When a floor robot is turned over for cleaning, its battery cell has to stay put; this part holds the cell down. The cell is a cylinder of 18.4 mm diameter, 68 mm long and 40 g, lying in saddles with 0.3 mm to spare. Two screw bosses, 5.4 mm across, stand beside it 14.5 mm from its axis, with their tops level with that axis, for 2.6 x 8 mm screws from above. A foam pad under the cell, 3 mm thick when free and 2 mm in place, pushes it upward with a few newtons. The cell's sleeve must not be cut or pinched. The yearly number is 200,000, for indoor use.

The foam pushes up, so the strap has to be a fixed stop that touches the cell gently. An arch of 9.4 mm inner radius is centred 0.2 mm below the cell's axis. It meets the 9.2 mm radius cell along the top and leaves 0.2 mm at the sides, so screwing it down doesn't pinch the sleeve.

The strap is 12 mm wide and 36 mm long over its feet. The arch is 1.5 mm thick and the feet 1.6 mm, with 2.9 mm holes at ±14.5 mm. The feet lie flat on the bosses, so the screws clamp plastic on plastic and not the cell.

It is moulded in ABS, which insulates; a metal strap could wear through the sleeve and short the cell. The arch opens downward, so a plain two-part mould makes it without slides.

The model, in FreeCAD:

```python
"""Cell strap. z = 0 is the cell's axis."""

import math

import FreeCAD as App
import Part
from FreeCAD import Vector

RIB = 1.5
DRAFT = 1
CLEAR_D = 2.9
EAR = 1.6
PLAY = 0.2
CELL_D = 18.4
STRAP_X = 14.5


def bore(d, x, z0, z1):
    return Part.makeCylinder(d / 2, z1 - z0, Vector(x, 0, z0))


def rounded_rectangle(length, width, r, z):
    x, y = length / 2, width / 2
    a, b = x - r, y - r
    up = Vector(0, 0, 1)
    return Part.Wire([
        Part.makeLine(Vector(-a, -y, z), Vector(a, -y, z)),
        Part.makeCircle(r, Vector(a, -b, z), up, 270, 360),
        Part.makeLine(Vector(x, -b, z), Vector(x, b, z)),
        Part.makeCircle(r, Vector(a, b, z), up, 0, 90),
        Part.makeLine(Vector(a, y, z), Vector(-a, y, z)),
        Part.makeCircle(r, Vector(-a, b, z), up, 90, 180),
        Part.makeLine(Vector(-x, b, z), Vector(-x, -b, z)),
        Part.makeCircle(r, Vector(-a, -b, z), up, 180, 270),
    ])


ears = Part.makeBox(2 * STRAP_X + 10, 16, 2 * EAR, Vector(-STRAP_X - 5, -8, -EAR))
axis_start = Vector(0, -8, -PLAY)
outer = Part.makeCylinder(CELL_D / 2 + PLAY + RIB, 16, axis_start, Vector(0, 1, 0))
inner = Part.makeCylinder(CELL_D / 2 + PLAY, 16, axis_start, Vector(0, 1, 0))
strap = ears.fuse(outer).cut(inner)

inset = CELL_D * math.tan(math.radians(DRAFT))
outline = Part.makeLoft([
    rounded_rectangle(2 * STRAP_X + 7, 12, 3, 0),
    rounded_rectangle(2 * STRAP_X + 7 - 2 * inset, 12 - 2 * inset, 3 - inset, CELL_D),
], True, True)
strap = strap.common(outline)

for x in (-STRAP_X, STRAP_X):
    strap = strap.cut(bore(CLEAR_D, x, 0, EAR))

result = strap.removeSplitter()
Part.show(result)
```
